M5 bolts fasten a drone's arm roots through hollow aluminium beams, and tightening them must not crush the beam. Design what goes round each bolt.

Datum is the beam's inner face. The beam is 34 mm wide, and its outer wall there is 3 mm thick. From the inner face a 9 mm bore runs 31.2 mm deep and so just cuts into the outer wall. A reamed 7 mm hole goes on through. The root lies against the outer face and has a 7 mm seat, 3.3 mm deep, in line.

Each bolt is tightened to 3 kN. The root also pushes sideways with 1.1 kN at each bolt, and must not shift in the bolt's clearance. The piece goes in from the inner side. We need 2,400 a year.

The piece has two jobs, spacer and dowel, so it is a stepped tube turned from 6061 bar.

The body is 8.9 mm across and 31.2 long. Its shoulder lands on the outer wall and passes the bolt's 3 kN straight to the root: over 24 mm² that is 127 MPa. The inner wall is spared most of it. A flange of 12 x 1.5 lies on the inner face and gives the bolt or nut its seat.

The nose is 6.92 mm across and stands 3 mm out of the beam into the root's seat. It takes the sideways push: 1.1 kN over its 16 mm² ring is 67 MPa, even without the bolt's help. A 0.4 mm chamfer leads it in. The bore is 5.2 mm.

The model, in FreeCAD:

```python
"""Beam sleeve."""

import FreeCAD as App
import Part
from FreeCAD import Vector

BEAM_W = 34
RIB_T = 3
SLEEVE_FLANGE, SLEEVE_SEAT, SLEEVE_NOSE, SLEEVE_BORE = (12, 1.5), (9, BEAM_W - RIB_T + 0.2), (7, BEAM_W + 3), 5.2

seat_r = (SLEEVE_SEAT[0] - 0.1) / 2
nose_r = (SLEEVE_NOSE[0] - 0.08) / 2
tip_r = (SLEEVE_NOSE[0] - 0.88) / 2
tip_h = 0.4

flange = Part.makeCylinder(SLEEVE_FLANGE[0] / 2, SLEEVE_FLANGE[1], Vector(0, 0, -SLEEVE_FLANGE[1]))
seat = Part.makeCylinder(seat_r, SLEEVE_SEAT[1])
nose = Part.makeCylinder(nose_r, SLEEVE_NOSE[1] - tip_h - SLEEVE_SEAT[1], Vector(0, 0, SLEEVE_SEAT[1]))
tip = Part.makeCone(nose_r, tip_r, tip_h, Vector(0, 0, SLEEVE_NOSE[1] - tip_h))
bore = Part.makeCylinder(SLEEVE_BORE / 2, SLEEVE_NOSE[1] + SLEEVE_FLANGE[1] + 2, Vector(0, 0, -SLEEVE_FLANGE[1] - 1))

sleeve = flange.multiFuse([seat, nose, tip]).cut(bore).removeSplitter()

result = sleeve
Part.show(result)
```
